Air from a robot vacuum's fan has to reach the grille in its rear wall without leaking back into the body. Datum: the body's centre on the floor; x left, y rear, z up, in mm.

- Fan nozzle: x -33 to -13, z 40 to 55, ending at y 134 and blowing to the rear. Inside it is 2.2 cm². A rib on the chassis closes the space under it.
- Grille: eight slots, x -74 to -40, z 28.4 to 55.8, 5.9 cm² in all. The rear wall's inner face is round, with a radius of 172.5 at z 27, and leans in by 0.6 degrees.
- Chassis floor: flat at z 27, with 3.2 holes for screws from below at (0, 134.7) and (-60, 137).
- A small circuit board lies above, underside at z 62, with screw holes at (-16, 139) and (-58, 152). It needs support there.

The air is warm and filtered. 200,000 a year.

The chassis floor can serve as the fourth wall, so the duct is a hood, open below. That lets a core form the whole channel, while a slide shuts each end of the mould. ABS is enough for warm air and light loads, with walls of about 1.8.

At the nozzle's end the section steps from 2.2 to about 7.5 cm², so the air slows at once and loses about half its velocity head there. The plan then widens to feed the grille's whole width, with 5.9 cm² of slots. The roof is at 58 outside and 56.2 inside, just over the top slot. The rear edge follows the shell's curve about 0.2 away.

The nozzle enters through a notch with 0.1 to 0.4 of play at its sides and 0.2 on top, so fan and duct can be fitted separately.

Left open, the gaps round nozzle and rib would come to about 0.3 cm² and the one along the rear edge to 0.2, together 8% of the grille's area, all leaking back into the body. Three strips of soft foam, 2 thick and glued on, close them:

- One frames the notch on the duct's front, from the floor up and over the nozzle, and stands 1 past the notch's edge.
- One covers the rib's front, flush with its sides and standing 1 past its top. It goes on before the fan. Below the nozzle the gaps beside the rib, 0.4 and 0.5 wide, run on down to the floor; there the first strip lies across them and presses on this one's ends by 0.5 to 0.6.
- One runs along the rear edge, on the outside of walls and roof, and stands 1 past it, so the rear wall squeezes it by 0.8. That wall comes down from above, and its designer is asked for a chamfer of 1 on its lower inner edge behind the duct, which glides over the foam.

Two screw bosses, 8 high, stand outside the channel on short ribs and leave the flow free. Two posts on the roof rise to 62 and carry the board, which saves it posts of its own on the chassis.

The model, in build123d:

```python
"""Exhaust duct."""

from collections import namedtuple
from math import atan2, cos, degrees, dist, radians, sin
from build123d import *

DRAFT, LOW_WALL = 0.6, 3  # walls up to LOW_WALL high need no draft
SKIN = 2.4
THIN_FILLET = 0.8
Screw = namedtuple("Screw", "d pilot clear boss head")
LARGE, SMALL = Screw(2.9, 2.3, 3.2, 3.2, 5.5), Screw(2.2, 1.7, 2.5, 2.4, 4.2)  # thread-forming; boss is a radius
RIM = 175
FLOOR = 27
VOLUTE = (40, 55)
NOZZLE = (-33, -13, 134)
EXHAUST_TOP, EXHAUST_SCREWS = 58, [(0, 134.7), (-60, 137)]
REAR_BOARD_Z, REAR_SCREWS = 62, [(-16, 139), (-58, 152)]


def toward(start, length, angle):
    """The point that lies length from start, at angle degrees from +X."""
    return (start[0] + length * cos(radians(angle)), start[1] + length * sin(radians(angle)))


def bearing_of(start, end):
    return degrees(atan2(end[1] - start[1], end[0] - start[0]))


def disc(r, at=(0, 0)):
    with BuildSketch() as s:
        with Locations(at[:2]):
            Circle(r)
    return s.sketch


def discs(r, points):
    return [disc(r, at) for at in points]


def outline(*corners):
    """A polygon; a corner (x, y, r) is rounded."""
    area = sum(a[0] * b[1] - a[1] * b[0] for a, b in zip(corners, corners[1:] + corners[:1]))
    with BuildSketch() as s:
        Polygon(*[c[:2] for c in (corners if area > 0 else corners[::-1])], align=None)
        for x, y, r in (c for c in corners if len(c) > 2 and c[2]):
            fillet(s.vertices().sort_by_distance((x, y, 0))[0], r)
    return s.sketch


def oblong(x0, x1, y0, y1, r=0):
    with BuildSketch() as s:
        with Locations(((x0 + x1) / 2, (y0 + y1) / 2)):
            RectangleRounded(abs(x1 - x0), abs(y1 - y0), r) if r else Rectangle(abs(x1 - x0), abs(y1 - y0))
    return s.sketch


def bar(a, b, width):
    """A straight rib from a to b."""
    with BuildSketch() as s:
        with Locations(((a[0] + b[0]) / 2, (a[1] + b[1]) / 2)):
            Rectangle(dist(a, b), width, rotation=bearing_of(a, b))
    return s.sketch


def prisms(sketches, z0, z1, draft=None, on=Plane.XY):
    """Extrusions that are true at z0 and lean in toward z1; low ones have no draft."""
    draft = (DRAFT if abs(z1 - z0) > LOW_WALL else 0) if draft is None else draft
    solids = []
    for sketch in sketches if isinstance(sketches, list) else [sketches]:
        for face in sketch.faces():
            solid = Solid.extrude(face.moved(Pos(0, 0, z0)), (0, 0, z1 - z0))
            if draft:
                sides = [f for f in solid.faces() if abs(f.normal_at().Z) < 0.5]
                solid = solid.draft(sides, Plane((0, 0, z0), z_dir=(0, 0, z1 - z0)), draft)
            solids.append(solid.moved(on.location))
    return solids


def prism(sketch, z0, z1, draft=None, on=Plane.XY):
    return prisms(sketch, z0, z1, draft, on)[0]


def pad(sketches, z0, z1, draft=None, on=Plane.XY):
    """Adds an extrusion to the part being built."""
    add(prisms(sketches, z0, z1, draft, on))


def pocket(sketches, z0, z1, draft=None, on=Plane.XY):
    """Cuts an extrusion from the part being built, entering at z0."""
    add(prisms(sketches, z0, z1, draft, on), mode=Mode.SUBTRACT)


def holes(d, points, z0, z1, draft=0, on=Plane.XY):
    pocket(discs(d / 2, points), z0, z1, draft, on)


def spun(*profile, at=(0, 0)):
    """A body of revolution about an upright axis, from its (r, z) or (r, z, fillet) corners."""
    with BuildPart() as p:
        revolve(outline(*profile).moved(Plane.XZ.location), Axis.Z)
    return p.part.solid().moved(Pos(*at))


def cut(shapes):
    add(shapes, mode=Mode.SUBTRACT)


def edges_at(shape, z):
    """The edges that lie level at the height z."""
    return shape.edges().filter_by(lambda edge: all(abs((edge @ u).Z - z) < 0.001 for u in (0, 0.5, 1)))


def room(sketch, z0, z1, r):
    """What a pocket takes away, entering at z0, with a fillet round its floor."""
    solid = prism(sketch, z0, z1)
    return solid.fillet(r, edges_at(solid, z1))


def bosses(points, z0, z1, screw):
    pad(discs(screw.boss, points), z0, z1)


def pilots(points, z0, z1, screw):
    """Holes for thread-forming screws, entering at z0 with a lead-in."""
    holes(screw.pilot + 0.08, points, z0, z1, None)
    way = 1 if z1 > z0 else -1
    cut([spun((0, z0), (screw.d / 2, z0), (screw.pilot / 2 - 0.1, z0 + way * 0.5), (0, z0 + way * 0.5), at=p) for p in points])


def exhaust_plan(inset=0):
    x0, x1, y = NOZZLE
    return outline((x1 + 2.4 - inset, y - 2.2 + inset), (x1 + 2.4 - inset, 145 - inset * 0.4), (-45.5 - inset * 1.4, RIM + 5), (-78 + inset * 1.1, RIM + 5), (-78 + inset * 1.1, 149 + inset * 0.7), (x0 - 5 + inset * 0.3, y - 2.2 + inset))


def exhaust_room():
    return room(exhaust_plan(1.8), FLOOR - 1, EXHAUST_TOP - 1.8, THIN_FILLET)


def nozzle_notch():
    return prism(oblong(NOZZLE[0] - 0.5, NOZZLE[1] + 0.4, NOZZLE[2] - 4, NOZZLE[2] + 1), FLOOR, VOLUTE[1] + 0.2)


with BuildPart() as p:
    pad(exhaust_plan() & disc(RIM - SKIN - 0.25), FLOOR, EXHAUST_TOP)  # glued foam closes the gaps to rear wall, nozzle and rib
    bosses(EXHAUST_SCREWS, FLOOR, FLOOR + 8, LARGE)
    pad([bar(EXHAUST_SCREWS[0], (NOZZLE[1] + 1.5, EXHAUST_SCREWS[0][1] + 1), 2), bar(EXHAUST_SCREWS[1], toward(EXHAUST_SCREWS[1], 6, 70), 2)], FLOOR, FLOOR + 8)
    cut([exhaust_room(), nozzle_notch()])
    pilots(EXHAUST_SCREWS, FLOOR, FLOOR + 8, LARGE)
    bosses(REAR_SCREWS, EXHAUST_TOP - 0.5, REAR_BOARD_Z, SMALL)
    pilots(REAR_SCREWS, REAR_BOARD_Z, EXHAUST_TOP - 1.8, SMALL)

result = p.part
```
